Twenty times a year the shop closes a transformer cover with this board. Heights are from its underside. Two end boards receive it in rebates 12 mm high, whose shoulders are 234 mm apart; front and back boards, 8 mm thick with outer faces 110 mm apart, rise 4 mm above the datum. A metal pillar with an M4 thread ends 1 mm below the middle of the board, and the single screw that holds the whole cover down goes in there from above; its head and washer, 9 mm wide and 3.9 mm high together, mustn't stand proud. If somebody lifts the amplifier by the cover, that screw pulls on the board with 160 N. The cover is warm inside and seen from above.

The board is oak, 234 × 110 × 12 mm, with the grain lengthwise. If the end boards alone held it up, the moment at mid-length would be 160 × 234 / 4 = 9,360 N·mm. Counting only the 94 mm between the rebates, less the 10 mm screw recess, that is 9,360 / (84 × 12²/6) = 4.6 MPa.

A rebate 8 mm wide and 4 mm high under each long edge sits over the front and back boards. It locates them for gluing and hides their upper edges. The long upper edges are rounded to 8 mm with a stock cutter.

The screw's recess is 10 mm wide and 5 mm deep, so the head ends 1.1 mm below the surface. Below it 7 mm of oak remains, with a 4.5 mm hole. The washer presses on about 48 mm², or 3.3 MPa, which oak bears across the grain.

The model, in CadQuery:

```python
"""Cover top."""

import cadquery as cq

M4_HOLE = 4.5
COVER_L = 250
COVER_W = 110
COVER_R, REBATE = 8, 4  # sides and lips are one radius thick
COVER_SINK_D, COVER_SINK = 10, 5
COVER_T = COVER_R + REBATE
SPAN = COVER_L - 2 * COVER_R
UP = (True, True, False)

rebates = (
    cq.Workplane("XY")
    .pushPoints([(0, -(COVER_W - COVER_R) / 2), (0, (COVER_W - COVER_R) / 2)])
    .box(SPAN, COVER_R, REBATE, centered=UP)
)

top = (
    cq.Workplane("XY")
    .box(SPAN, COVER_W, COVER_T, centered=UP)
    .edges("|X and >Z")
    .fillet(COVER_R)
    .cut(rebates)
    .faces(">Z")
    .workplane(origin=(0, 0, COVER_T))
    .cboreHole(M4_HOLE, COVER_SINK_D, COVER_SINK)
)

result = top
```
